Where the load cables enter a generator's terminal enclosure, the 2 mm steel wall has an opening 180 mm wide and 240 mm high. Six 3.8 mm pilot holes surround it, 105 mm to either side of its middle, at mid-height and 135 mm above and below. A cover is needed that the site's electrician can drill for whatever cables arrive. They are single-core, carry up to 451 A at 60 Hz, and all pass through this one cover. It sits inside a ventilated housing. 300 a year.

Each cable carries its current alone, so its alternating field would circulate in a steel plate round the hole and heat it. Aluminium is not magnetic and avoids that. Because all the cables share this plate, their fields largely cancel in the steel wall outside it.

The plate is left blank, since the cables' number and size are known only on site. At 3 mm, 5052 is stiff enough to hold glands and easy to drill with hand tools.

It measures 240 × 300 mm, so it laps the opening by 30 mm all round. Six 5.5 mm holes match the wall's pilots and take 4.8 mm tapping screws. The corners have an 8 mm radius. It is laser cut and left bare, because 5052 resists damp air and a coating would be broken by the drilling anyway.

The part in CadQuery (millimetres):

```python
"""Gland plate. Drilled on site for the load cables; of aluminium, which single cores do not heat."""

import cadquery as cq

CLEAR = {4: 4.5, 5: 5.5, 6: 6.6, 8: 9, 10: 11, 12: 13.5, 16: 17.5}
BRACKET_T = 3
GLAND_PLATE = (240, 300)
GLAND_PLATE_LAP = 30
SIDES = (-1, 1)

GLAND_PLATE_SCREWS = [(i * (GLAND_PLATE[0] - GLAND_PLATE_LAP) / 2, k * (GLAND_PLATE[1] - GLAND_PLATE_LAP) / 2) for i in SIDES for k in (-1, 0, 1)]

plate = (
    cq.Workplane("YZ", origin=(-BRACKET_T, 0, 0))
    .rect(*GLAND_PLATE)
    .extrude(BRACKET_T)
    .edges("|X")
    .fillet(8)
)
screw_holes = (
    cq.Workplane("YZ", origin=(-BRACKET_T, 0, 0))
    .pushPoints(GLAND_PLATE_SCREWS)
    .circle(CLEAR[5] / 2)
    .extrude(BRACKET_T)
)

result = plate.cut(screw_holes)
```
